- Job: top and front wall of a desktop robot's base, 400 wide, 490 deep, from 12 to 118 mm above the bench. Its front edge meets the operator's wrists.
- Datum: middle of the top; x right, y to the rear.
- An axis bed, 126 × 453.5, passes through at y 5.25; the gap gets sealed.
- Two columns are clamped through it to a plate below: M6 screws at x ±174.5 and ±191.5, y 114.5 and 237; 4 mm pins at x ±183, y 114.5. The pins set the machine square.
- Cable ways, 16 × 28, at x ±185, y 214.
- Front: keypad body 116 × 44 at x 120, 39 below the top, with M3 screws at ±66, ±15 from its middle; port opening 300 × 30 at the lower edge.
- Stop switch, 22 mm, at (170, 0); 16 mm buttons at x 170, y −84, −132, −180; their strip's M3 screws at x 154 and 186, y −200.5 and 32.5.
- Earth point at (170, −40).
- Spilt glue and solvent. 300 a year.

Top and front are one sheet, so no seam lies along the front edge. I use 1.5 mm DC01, laser cut, with the front edge rolled to 12 mm inside radius; that gives the wrists a 13.5 mm round.

The columns press straight through the sheet on to the plate below, so the deck only has to lie flat there. Its holes are 7 mm for the M6 screws and 5 mm for the 4 mm pins. With tight holes the sheet would fight the pins that set the machine square.

The bed's opening is 128 × 455.5, 1 mm clear all round, which sealant can bridge. It leaves 9 mm of flat sheet before the front bend. The keypad window has 0.4 mm a side. The port opening is 30.5 high with 10 mm corners.

The strip's screws get 4.2 mm holes for pressed-in nuts, because 1.5 mm of steel holds too few threads. A 4 mm hole takes a pressed-in earth stud.

The part in build123d (millimetres):

```python
"""Deck. The top and the rounded front of the base; z = 0 on its top."""

from build123d import *

UP = (0, 0, 1)
DOWN = (0, 0, -1)
RIGHT = (1, 0, 0)
FRONT = (0, -1, 0)
CLEARANCE = {3: 3.4, 4: 4.5, 5: 5.5, 6: 6.6, 8: 9}
CLINCH_HOLE = {3: 4.2, 4: 5.4}  # for self-clinching nuts and standoffs
STUD_HOLE = 4  # for a self-clinching M4 stud


def grid(xs, ys):
    return [(x, y) for y in ys for x in xs]


def both(size):
    return (-size, size)


WIDTH, DEPTH = 400, 490
FOOT_H, DECK_Z = 12, 118
SHELL_T = 1.5
AXIS_COVER_T = 1.5
NOSE_R = 12  # inside the deck's rounded front edge
FRONT_Y, REAR_Y = -DEPTH / 2, DEPTH / 2
NOTCH_W, NOTCH_TOP, NOTCH_R = 300, 42.5, 10
BED_SLIT = 1
STRIP_X = 170
STRIP_Y = -84
STRIP_SCREWS = grid(both(16), both(116.5))
STOP_AT, BUTTONS_AT = (0, 84), [(0, 0), (0, -48), (0, -96)]
STOP_D, BUTTON_D = 22, 16
DECK_EARTH_AT = (STRIP_X, -40)  # under the strip
KEYPAD_X, KEYPAD_Z = 120, 79
KEYPAD_W = 116
KEYPAD_H = 44
BEZEL_SCREWS = grid(both(66), both(15))
BRIDGE_Y = 105
COLUMN_Y = BRIDGE_Y + AXIS_COVER_T
COLUMN_LEG = 16
COLUMN_LEGS_Y = (COLUMN_Y + COLUMN_LEG / 2, REAR_Y - COLUMN_LEG / 2)
COLUMN_BOLTS_X = (174.5, 191.5)
DUCT_X = 185
DUCT_Y = 214
DUCT = (16, 28)
BED_HALF = 63
NOZZLE_Y = 19
Y_COVER_FRONT = -223
Y_COVER_REAR = 232
Y_BED_FROM = Y_COVER_FRONT + AXIS_COVER_T - NOZZLE_Y


def level(z, points):
    return [(x, y, z) for x, y in points]


def moved(points, dx, dy=0):
    return [(x + dx, y + dy) for x, y in points]


def facing(points, out):
    return Locations(*[Plane(p, z_dir=out).location for p in points])


def block(xs, ys, zs, mode=Mode.ADD):
    with Locations((sum(xs) / 2, sum(ys) / 2, sum(zs) / 2)):
        Box(*(abs(b - a) for a, b in (xs, ys, zs)), mode=mode)


def pad(plane, points, size, r, length, mode=Mode.ADD):
    """Rectangles with round corners, raised from the plane; r of half the width gives slots."""
    with BuildSketch(plane) as outline:
        with Locations(*points):
            if 2 * r == min(size):
                SlotOverall(max(size), min(size), rotation=90 if size[1] > size[0] else 0)
            elif r:
                RectangleRounded(*size, r)
            else:
                Rectangle(*size)
    extrude(outline.sketch, length, dir=plane.z_dir, mode=mode)


def window(plane, points, size, r, depth):
    pad(plane, points, size, r, -depth, Mode.SUBTRACT)


def drill(points, out, d, depth):
    with facing(points, out):
        Cylinder(d / 2, depth, align=(Align.CENTER, Align.CENTER, Align.MAX), mode=Mode.SUBTRACT)


def fold(middle, out, toward, width, leg, t, r=None):
    """A flange. Its bend starts at the sheet's edge, of which middle is the inner face's middle; leg is its outside height."""
    r = r or t
    plane = Plane(middle, x_dir=out, z_dir=Vector(out).cross(Vector(toward)))
    with BuildSketch(plane) as section:
        with BuildLine():
            CenterArc((0, r), r + t, -90, 90)
            Polyline((r + t, r), (r + t, leg - t), (r, leg - t), (r, r))
            CenterArc((0, r), r, -90, 90)
            Line((0, 0), (0, -t))
        make_face()
    extrude(section.sketch, width / 2, both=True)


def flat(z):
    return Plane.XY.offset(z)


def front(y):
    """Seen from the front: x to the right, z up."""
    return Plane((0, y, 0), x_dir=RIGHT, z_dir=FRONT)


COLUMN_DOWELS = grid(both(sum(COLUMN_BOLTS_X) / 2), COLUMN_LEGS_Y[:1])
BED_PLAN_Y, BED_PLAN = (Y_BED_FROM + NOZZLE_Y + Y_COVER_REAR) / 2, (2 * BED_HALF, Y_COVER_REAR - Y_BED_FROM - NOZZLE_Y)
COLUMN_BOLTS = grid([s * x for s in both(1) for x in COLUMN_BOLTS_X], COLUMN_LEGS_Y)
DUCTS = grid(both(DUCT_X), [DUCT_Y])

with BuildPart() as deck:
    nose = FRONT_Y + NOSE_R + SHELL_T
    block(both(WIDTH / 2), (nose, REAR_Y), (-SHELL_T, 0))
    fold((0, nose, -SHELL_T), FRONT, DOWN, WIDTH, DECK_Z - FOOT_H, SHELL_T, NOSE_R)
    window(front(FRONT_Y), [(0, FOOT_H - DECK_Z)], (NOTCH_W, 2 * (NOTCH_TOP - FOOT_H)), NOTCH_R, SHELL_T)
    window(front(FRONT_Y), [(KEYPAD_X, KEYPAD_Z - DECK_Z)], (KEYPAD_W + 0.8, KEYPAD_H + 0.8), 2, SHELL_T)
    drill([(KEYPAD_X + x, FRONT_Y, KEYPAD_Z - DECK_Z + z) for x, z in BEZEL_SCREWS], FRONT, CLEARANCE[3], SHELL_T)
    window(flat(0), [(0, BED_PLAN_Y)], [size + 2 * BED_SLIT for size in BED_PLAN], 0, SHELL_T)
    window(flat(0), DUCTS, (DUCT[0] + 2, DUCT[1] + 2), 7, SHELL_T)
    drill(level(0, COLUMN_BOLTS), UP, 7, SHELL_T)
    drill(level(0, COLUMN_DOWELS), UP, 5, SHELL_T)
    drill(level(0, moved([STOP_AT], STRIP_X, STRIP_Y)), UP, STOP_D + 0.6, SHELL_T)
    drill(level(0, moved(BUTTONS_AT, STRIP_X, STRIP_Y)), UP, BUTTON_D + 0.6, SHELL_T)
    drill(level(0, moved(STRIP_SCREWS, STRIP_X, STRIP_Y)), UP, CLINCH_HOLE[3], SHELL_T)
    drill(level(0, [DECK_EARTH_AT]), UP, STUD_HOLE, SHELL_T)

result = deck.part
```
